A vacuum oven's door is latched by a turning hook, which slides behind a fixed catch and draws the door in. Design the piece that the hook bears on.

- It stands upright in a square steel post, 14 mm thick, in a reamed 6 mm hole. Datum: the hole's axis at the post's top face.
- The hook's axis runs from front to back, 25 mm above the datum. Contact is wanted 18.5 mm below that axis.
- Latched, the hook's flat face lies 4 mm behind the hole's axis. On the way there a ramp of 17° slides over the contact.
- The door may hang slightly low or askew.
- The door's latch housing comes down to 11 mm below the hook's axis, and must not be touched.
- The hook, of 420 stainless, pulls forward with 153 N. Friction should stay under 0.2, since one hand closes the door, many times a day.
- It must never work loose.
- Quantity: 1,000 a year.

The hook meets this piece first with a ramp and then with a flat, on a door that may hang askew. A ball touches both in the same way, whatever the tilt, so the pin ends in one.

The ball's place follows from the brief. Its centre stands 25 - 18.5 = 6.5 mm above the post, and its radius is the 4 mm to the hook's flat. Its top then stays 3.5 mm below the latch housing.

The neck is 6.5 mm thick, a little more than the hole, so its step rests on the post and sets the height. The shank goes 12 mm into the 14 mm post. It is knurled to 6.03 mm and pressed into the 6 mm hole, where nothing can unscrew. A tapered tip starts it straight.

The shank bends most at the post's face: 153 x 6.5 over π x 6³/32 is 47 MPa. The sliding contact is harder on it, being nearly a point. So the pin is turned from 420 stainless, hardened to 45 HRC and polished, for low wear. Polish alone doesn't keep the friction under 0.2: dry, the steel hook would slide on the steel ball at 0.4 or more. Ball and hook must therefore be greased at assembly, and again before they run dry, which brings it to about 0.1 to 0.15.

The model, in FreeCAD:

```python
"""Catch pin."""

import FreeCAD as App
import Part
from FreeCAD import Vector

BALL_D, BALL_NECK, BALL_DROP, BALL_SHANK = 8, 6.5, 18.5, 6  # the shank is knurled
POST = 14
POST_DROP = 32

ball = POST_DROP - POST / 2 - BALL_DROP
shank_r = (BALL_SHANK + 0.03) / 2

lead_in = Part.makeCone((BALL_SHANK - 0.8) / 2, shank_r, 1, Vector(0, 0, -12))
shank = Part.makeCylinder(shank_r, 11, Vector(0, 0, -11))
neck = Part.makeCylinder(BALL_NECK / 2, ball)
head = Part.makeSphere(BALL_D / 2, Vector(0, 0, ball))
pin = lead_in.multiFuse([shank, neck, head]).removeSplitter()

result = pin
Part.show(result)
```
